All water for a pool cleaner enters through this upright part: 42 l/min, up to 3.5 bar. Datum: the floor under its axis; x rearward, y right, z up, mm.

- Feed hose, 5/8 inch bore, from above, at about z 340.
- Frame deck, z 105: M4 bolts at (−17, 13), (17, −13).
- Manifold riser through the deck: 17.1 across, to z 119, with a 15 × 1.5 O-ring in a 15.05 groove at z 114.
- Turbine hose, 3/8 inch, right side, z 140.
- Tail hose, 3/8 inch, rearward, z 224, throttled by an M6 × 12 screw set from the right, with a nylon patch that locks it and seals its thread.
- Float: 120 long, 12.8 bore, centre x 80, z 275; lifts 2.8 N, slides 20 for trim.
- Suction tube's lug: meets the plane y 0 from the left, M4 at x −26, z 224.
- A cowl lifts off past it: 28.5 free each side, 90 behind.
- Sun, chlorinated water. 30,000 a year.

One moulding joins three hose connections, the float's arm and the foot, so the only seal to fit is the riser's O-ring. ASA suits the sun. The mould parts through arm and outlet, and slides form the bores. The turbine hose's spigot points along the draw, where its 0.4 mm ridge would lock in the mould, so two more slides must close round it.

The mast is 22 mm across. Its 17.6 mm bore narrows upward so that the core can draw. Below the spigot the wall is thinnest low down, at 2.2 mm: 0.35 × 8.8 / 2.2 = 1.4 MPa at 3.5 bar. At the riser the bore squeezes the O-ring by about a fifth.

The top is a 16 mm spigot with a ridge. The throttle's boss ends 14 mm from the axis, well inside the cowl's 28.5.

The arm is 14 mm thick against the float's 12.8 mm bore, so the foam grips it, and ten grooves keep it where it is set. A shoulder stops the float at home.

The tail's passage is only 4.3 mm wide where the throttle screw crosses it. Five turns close it. The screw's seat is tapped after moulding.

The model, in CadQuery:

```python
"""Feed mast. The origin lies on the floor, under the mast's axis."""

import math
import cadquery as cq

DRAFT = 1
TAPER = math.tan(math.radians(0.55))
DECK_Z = 105
LUG_X, LUG_Z, LUG_H, LUG_T = 90, 224, 22, 3
MAST_X, MAST_D, MAST_SHOULDER, MAST_TOP = 116, 22, 303, 341
MAST_BORE, MAST_THROAT, MAST_STEP = 17.6, MAST_SHOULDER - 2, 247
SPIGOT_D = 16  # takes a feed hose of 5/8 inch bore
FLOAT_Z = 275
FLOAT_X = 196
FLOAT_L = 120
ARM_D, ARM_END, ARM_RIBS, ARM_PITCH = 14, 194, 10, 3
OUTLET_Z, OUTLET_D, OUTLET_X = 224, 16, 27
THROTTLE_X, THROTTLE_D, THROTTLE_L, THROTTLE_BOSS, THROTTLE_TRAVEL = 19, 6, 12, 14, 5  # on the right
THROTTLE_BORE, THROTTLE_TAP = 4.4, THROTTLE_L + THROTTLE_TRAVEL - 0.1  # the screw's core is wider than the bore that it crosses
FEED_Z = 140
FEED_Y = 12
MAST_SCREWS = ((-17, 13), (17, -13))
FLANGE = (23, 19)
FOOT_T = 4
HOSE_BORE = 9.5
BARB_L = 15


def turned(*corners, at, along):
    """The solid of revolution of corners (radius, height) about a level axis."""
    normal = cq.Vector(0, 0, 1).cross(cq.Vector(along))
    plane = cq.Plane(origin=at, xDir=(0, 0, 1), normal=normal.toTuple())
    return cq.Workplane(plane).polyline(corners).close().revolve(360, (0, 0, 0), (0, 1, 0))


def rod(start, end, d, d_end=None):
    """A cylinder or cone between two points."""
    start = cq.Vector(start)
    way = cq.Vector(end) - start
    if d_end:
        return cq.Solid.makeCone(d / 2, d_end / 2, way.Length, start, way)
    return cq.Solid.makeCylinder(d / 2, way.Length, start, way)


def barb(at, along, ridge=0.4):
    """A spigot for the hose, with a ridge behind its tapered end."""
    r = HOSE_BORE / 2
    return turned((0, 0), (r, 0), (r, BARB_L - 4), (r + ridge, BARB_L - 4), (r - 0.4, BARB_L), (0, BARB_L), at=at, along=along)


def mast_bore():
    r, cone = MAST_BORE / 2, MAST_THROAT - 3
    return (
        cq.Workplane("XZ")
        .polyline([(0, DECK_Z), (r + 0.6, DECK_Z), (r, DECK_Z + 1.5), (r - (cone - DECK_Z) * TAPER, cone), (5.5, MAST_THROAT), (5.9, MAST_TOP), (0, MAST_TOP)])
        .close()
        .revolve(360, (0, 0, 0), (0, 1, 0))
    )


def feed_passage():
    """From the mast's bore to the turbine's hose."""
    return rod((0, FEED_Y + BARB_L, FEED_Z), (0, 6, FEED_Z), 7.2, 6.7)


tapped = True

r, spigot, lug, half, flange = MAST_D / 2, SPIGOT_D / 2, LUG_X - MAST_X, LUG_H / 2, DECK_Z + FOOT_T
arm, shoulder, end = ARM_D / 2, FLOAT_X - FLOAT_L / 2 - MAST_X, ARM_END - MAST_X
ribs = [(arm - depth, end - ARM_PITCH * (k + share)) for k in range(ARM_RIBS, 0, -1) for depth, share in ((0, 0), (0.7, -0.2), (0.7, -0.5), (0, -0.8))]
throttle = lambda depth: (THROTTLE_X, THROTTLE_BOSS - depth, OUTLET_Z)

# foot
foot = (
    cq.Workplane("XZ", origin=(0, 0, DECK_Z))
    .placeSketch(cq.Sketch().rect(2 * FLANGE[0], 2 * FOOT_T).vertices().fillet(1))
    .extrude(FLANGE[1], taper=0.55)
    .mirror("XZ", union=True)
    .intersect(cq.Workplane("XY", origin=(0, 0, DECK_Z)).box(60, 60, 10, centered=(True, True, False)))
)

# tube, with the hose spigot on top
tube = (
    cq.Workplane("XZ")
    .polyline([
        (0, DECK_Z), (r + 2, DECK_Z), (r + 2, flange + 0.2), (r, flange + 3), (r, MAST_STEP), (r - 0.2, MAST_STEP + 0.2), (r - 0.2, MAST_SHOULDER - 0.4),
        (spigot, MAST_SHOULDER), (spigot, MAST_TOP - 17), (spigot - 0.4, MAST_TOP - 16.5), (spigot - 0.4, MAST_TOP - 5), (spigot + 0.3, MAST_TOP - 4),
        (spigot - 0.5, MAST_TOP), (0, MAST_TOP),
    ])
    .close()
    .revolve(360, (0, 0, 0), (0, 1, 0))
    .edges(cq.selectors.BoxSelector((-r, -r, MAST_SHOULDER - 0.5), (r, r, MAST_SHOULDER - 0.3)))
    .fillet(1)
)
mast = foot.union(tube)

# feed inlet
mast = mast.union(rod((0, 0, FEED_Z), (0, FEED_Y, FEED_Z), 12, 11.6)).union(barb((0, FEED_Y, FEED_Z), (0, 1, 0)))

# float arm and its web
mast = mast.union(turned((0, 0), (8.2, 0), (8.2, shoulder), (arm, shoulder), *ribs, (arm - 1, end), (0, end), at=(0, 0, FLOAT_Z), along=(1, 0, 0)))
web = (
    cq.Workplane("XZ", origin=(0, 1.5, FLOAT_Z))
    .polyline([(r - 2, 22), (r + 2, 8.6), (shoulder - 0.5, 7.4), (shoulder - 0.5, -7.4), (r + 2, -8.6), (r - 2, -22)])
    .close()
    .extrude(3)
    .edges(cq.selectors.BoxSelector((r + 1, -2, FLOAT_Z - 10), (r + 3, 2, FLOAT_Z + 10)))
    .fillet(6)
)
mast = mast.union(web)

# lug and its ribs
rib_x0, rib_x1 = lug - 7.8, 3 - r
rib_outline = (
    cq.Workplane("XY", origin=(0, 0, 200))
    .polyline([(lug - 9, 0), (-4, 0), (-4, 9), (lug, 7), (lug - 9, LUG_T + 1)])
    .close()
    .extrude(50)
)
for s in (-1, 1):
    rib = (
        cq.Workplane("ZX", origin=((rib_x0 + rib_x1) / 2, 1, LUG_Z + s * (half - 1.2)))
        .rect(2, rib_x1 - rib_x0)
        .extrude(9, taper=DRAFT)
        .intersect(rib_outline)
    )
    mast = mast.union(rib)
lug_x0, lug_x1 = lug - 8, 2 - r
mast = mast.union(
    cq.Workplane("ZX", origin=((lug_x0 + lug_x1) / 2, 0, LUG_Z))
    .placeSketch(cq.Sketch().rect(LUG_H, lug_x1 - lug_x0).vertices().fillet(1))
    .extrude(LUG_T, taper=DRAFT)
)

# outlet and throttle boss
mast = (
    mast.union(turned((0, 0), (OUTLET_D / 2, 0), (OUTLET_D / 2, OUTLET_X - 0.5), (HOSE_BORE / 2, OUTLET_X), (0, OUTLET_X), at=(0, 0, OUTLET_Z), along=(1, 0, 0)))
    .union(barb((OUTLET_X, 0, OUTLET_Z), (1, 0, 0)))
    .union(rod(throttle(THROTTLE_BOSS), throttle(0), 13, 12.6))
)

# bores and holes
mast = mast.cut(mast_bore()).cut(feed_passage())
mast = mast.cut(cq.Workplane("XY", origin=(0, 0, DECK_Z)).pushPoints(MAST_SCREWS).circle(4.5 / 2).extrude(FOOT_T + 1))
mast = mast.cut(rod((end, 0, FLOAT_Z), (r - 1, 0, FLOAT_Z), 8, 6.8))
mast = mast.cut(
    turned((0, 5), (THROTTLE_BORE / 2 - 0.2, 5), (THROTTLE_BORE / 2, THROTTLE_X + 4), (3.3, OUTLET_X), (3.5, OUTLET_X + BARB_L), (0, OUTLET_X + BARB_L), at=(0, 0, OUTLET_Z), along=(1, 0, 0))
)
if tapped:
    mast = mast.cut(rod(throttle(0), throttle(THROTTLE_TAP), THROTTLE_D)).cut(rod(throttle(0), throttle(THROTTLE_TAP + 1.7), THROTTLE_D - 1))
else:
    mast = mast.cut(rod(throttle(0), throttle(THROTTLE_BOSS), THROTTLE_D - 1.1, THROTTLE_D - 2.4))
mast = mast.cut(rod((lug, -1, LUG_Z), (lug, LUG_T + 1, LUG_Z), 4.5))

result = mast
```
